- 2,000 a year, four in each valve.
- Job: the hinge at each joint of a linkage that works inside a vacuum chamber.
- Each joint is a 3 mm plate between two outer ones about 4 mm thick, all stainless with 5.0 mm eyes. With its gaps the stack is 11.4 mm high.
- Datum: the middle of the stack, which is also the middle of a room 19.3 mm high. The pin may not touch the room's walls. One of the four also travels through an opening 17 mm high, centred on the same plane, and may not touch that either.
- Motion: up to about 156° back and forth, for 50,000 cycles.
- Load: up to 1.8 kN from the middle plate, if the valve jams near its open end under a firm hand.
- Ultra-high vacuum, no grease, bakeout at 200 °C.
- The joint is taken apart at service, with access from one side for fitting.

Bare stainless seizes on stainless in vacuum, and grease is ruled out. The pin is turned from cold-drawn 304 bar and silvered 3 µm thick, so the silver acts as the dry lubricant.

It is 4.95 mm across, free to turn in all three eyes. A 7 mm head, 1 mm thick, holds one end. A clip in a 4 mm groove holds the other and comes off at service. The grip is 11.6 mm, which leaves the stack 0.2 mm free. Beyond the groove, 0.7 mm of full diameter and a 0.3 mm chamfer back the clip. The whole pin is 14.4 mm long and clears both walls of the room. In the 17 mm opening about 0.9 mm is left at the clip's end.

Shear is 900/19.2 = 47 MPa. Bending is the weak side: with the load spread evenly over the plates, 900 N x 2.95 mm gives about 220 MPa. That is slightly above the yield of annealed 304, about 205 MPa, so an annealed pin would start to yield in a full jam. The bar is therefore ordered cold drawn, with a yield of at least 350 MPa, which gives a factor of 1.6. The bakeout at 200 °C doesn't soften it, but vacuum firing would anneal it, so the pin isn't fired.

CAD program (CadQuery, mm):

```python
"""Link pin. z = 0 is under the head, 5.8 mm below the middle of the stack.

Material: cold-drawn 304 bar, yield at least 350 MPa, not annealed afterwards.
"""

import cadquery as cq

BREAK = 0.3
PLAY = 0.05
SHEET = 3
PIN = 4
LINK_PIN = 5
SIDE_GAP = 0.2
UPPER_T = 4
E_CLIPS = {PIN: (3.2, 7, 0.6), LINK_PIN: (4, 9, 0.7)}  # DIN 6799: groove, outside, thickness
PIN_HEAD, HEAD_T = 7, 1
STACK = SHEET + 2 * (UPPER_T + SIDE_GAP)  # over the three plates and their gaps
PIN_GRIP = STACK + SIDE_GAP


def clip_groove(d, z):
    """Diameter, start and end of the clip's groove, on a pin of d."""
    return E_CLIPS[d][0], z, z + E_CLIPS[d][2] + 2 * PLAY


groove, low, high = clip_groove(LINK_PIN, PIN_GRIP)

head = cq.Workplane("XY").circle(PIN_HEAD / 2).extrude(-HEAD_T)
shank = (
    cq.Workplane("XY")
    .circle((LINK_PIN - PLAY) / 2)
    .extrude(high + HEAD_T)
    .faces(">Z")
    .chamfer(BREAK)
)
groove_ring = (
    cq.Workplane("XY", origin=(0, 0, low))
    .circle(PIN_HEAD / 2)
    .circle(groove / 2)
    .extrude(high - low)
)

result = head.union(shank).cut(groove_ring)
```
